In a toy's gearbox one spindle carries a driven wheel, a pinion that must turn and slide on it, and the spring that presses the two together. Take z from the floor of the rear bearing, a blind 2.15 mm bore that opens at z 2.4. The front bearing, of the same bore, begins at z 22.7 and is 4.05 mm deep. The wheel's 1.95 mm bore runs from z 3.15 to 11.85 and must not turn on the spindle; the pinion's bore is 2.15. The spring, 4.2 mm outside, pushes forward with up to 5.5 N and must be stopped at z 21.55. The wheel drives the pinion directly, through dogs, at 200 rpm; end play should be small both ways. The bearings are greased plastic. Needed: 200,000 a year.

The bores settle a 2 mm spindle. It carries hardly any torque, since the wheel drives the pinion directly. What it needs is a stop for the spring, and a clip would be one more small piece to fit. Cold heading forms a collar on the wire itself with almost no waste, so I use heading steel with a nickel finish.

The collar is 4.6 mm across, enough to back the 4.2 mm spring, and 1 mm thick. Its rear face stops the spring at z 21.55. Its front face runs 0.15 mm from the front bearing and takes thrust that way. The rear tip has 0.15 mm to the floor of its bore and takes the other.

The spindle is 26.3 mm long, and its front end never reaches the floor of its bore. Both ends have 0.2 mm chamfers to find their bores. Under the wheel it is knurled, so that the press fit can't slip.

The model, in build123d:

```python
"""Clutch shaft. Its collar backs the spring. Z runs forward, and the floor of the rear bearing is at Z = -27.95."""

from build123d import *

FACE = 2.2
CLUTCH_Z = -18.8
CLUTCH_PINION_L = 7.4
CLUTCH_SPRING_L = 5.5
SPRING_POCKET = 2.7
CLUTCH_SPRING_Z = CLUTCH_Z + FACE + CLUTCH_PINION_L - SPRING_POCKET
SHAFT_D = 2
SHAFT_COLLAR_D = 4.6
SHAFT_COLLAR_T = 1
SHAFT_CHAMFER = 0.2
CLUTCH_SHAFT, SHAFT_COLLAR_Z = (-27.8, -1.5), CLUTCH_SPRING_Z + CLUTCH_SPRING_L
UP = (Align.CENTER, Align.CENTER, Align.MIN)


def cone(d_start, d_end, start, end, mode=Mode.ADD):
    (low, d_low), (high, d_high) = sorted([(start, d_start), (end, d_end)])
    with Locations((0, 0, low)):
        if d_low == d_high:
            Cylinder(d_low / 2, high - low, align=UP, mode=mode)
        else:
            Cone(d_low / 2, d_high / 2, high - low, align=UP, mode=mode)


def rod(d, start, end, mode=Mode.ADD):
    cone(d, d, start, end, mode)


def shaft(d, start, end):
    cone(d - 2 * SHAFT_CHAMFER, d, start, start + SHAFT_CHAMFER)
    rod(d, start + SHAFT_CHAMFER, end - SHAFT_CHAMFER)
    cone(d, d - 2 * SHAFT_CHAMFER, end - SHAFT_CHAMFER, end)


with BuildPart() as spindle:
    shaft(SHAFT_D, *CLUTCH_SHAFT)  # knurled under the clutch wheel
    rod(SHAFT_COLLAR_D, SHAFT_COLLAR_Z, SHAFT_COLLAR_Z + SHAFT_COLLAR_T)

result = spindle.part
```
